Needed at 200,000 a year, this upright shaft ties a worm wheel to a belt pulley in a floor robot's gearbox and turns at 437 rpm in greased plastic. Measured up from the gearbox's underside, it runs in a 2.2 mm bore from 0 to 2.1 mm and a 3.4 mm bore from 16.8 to 21.0 mm; the wheel's hub fills 2.3 to 11.8 mm and the pulley's 21.2 to 27.4 mm, both with 1.97 mm bores for a press fit. The pulley goes on last, from above, once the gearbox is closed, and up to 12 mN m passes between the two.

Two pressed parts have to land at fixed heights, so the shaft makes its own stops. It is 2 mm across at both ends and 3.2 mm between 11.8 and 21.2 mm. The lower shoulder stops the wheel and the upper one stops the pulley. The thick part also serves as the journal in the upper bore, just below the belt's sideways pull.

Cold heading forms this from C10C wire with almost no waste. Torsion in the thin part is 16 × 12/(π × 2³) = 8 MPa, so plain low-carbon steel is enough. Knurls under the two hubs carry the torque into the plastic.

The shaft is 27 mm long and starts 0.4 mm above the gearbox's underside, where an anvil can back it while the pulley is pressed on. Chamfers of 0.3 mm lead both hubs on.

CAD program (FreeCAD, mm):

```python
"""Layshaft, drawn smooth: the knurls under its two hubs are left out.

Its lower end is at z = 0, 0.4 above the gearbox's underside. The constants ending in _Z are heights above the floor, where that underside is at 26.
"""

import FreeCAD as App
import Part
from FreeCAD import Vector

LEAD = 0.3  # lead-in chamfers
SHAFT_D = 2.0
JOURNAL_D = 3.2
HUB_Z = (28.3, 37.8)  # gear hubs between their bearings
PULLEY_GEAR_Z = 47.2
LAYSHAFT_Z = (26.4, 53.4)


def turned(profile):
    """A profile of (radius, z) revolved about z."""
    points = [Vector(radius, 0, z) for radius, z in profile]
    face = Part.Face(Part.makePolygon(points + points[:1]))
    return face.revolve(Vector(0, 0, 0), Vector(0, 0, 1), 360)


def shaft_profile(d, ends, thick=()):
    """A shaft between its chamfered ends, drawn from z = 0; thick: where its journal or collar begins and ends."""
    r, length = d / 2, ends[1] - ends[0]
    steps = [(radius, z - ends[0]) for z, radii in zip(thick, ((r, JOURNAL_D / 2), (JOURNAL_D / 2, r))) for radius in radii]
    return [(0, 0), (r - LEAD, 0), (r, LEAD), *steps, (r, length - LEAD), (r - LEAD, length), (0, length)]


LAYSHAFT = shaft_profile(SHAFT_D, LAYSHAFT_Z, (HUB_Z[1], PULLEY_GEAR_Z))  # shoulders for the worm wheel and the pulley gear


def make_layshaft():
    return turned(LAYSHAFT)


result = make_layshaft()
Part.show(result)
```
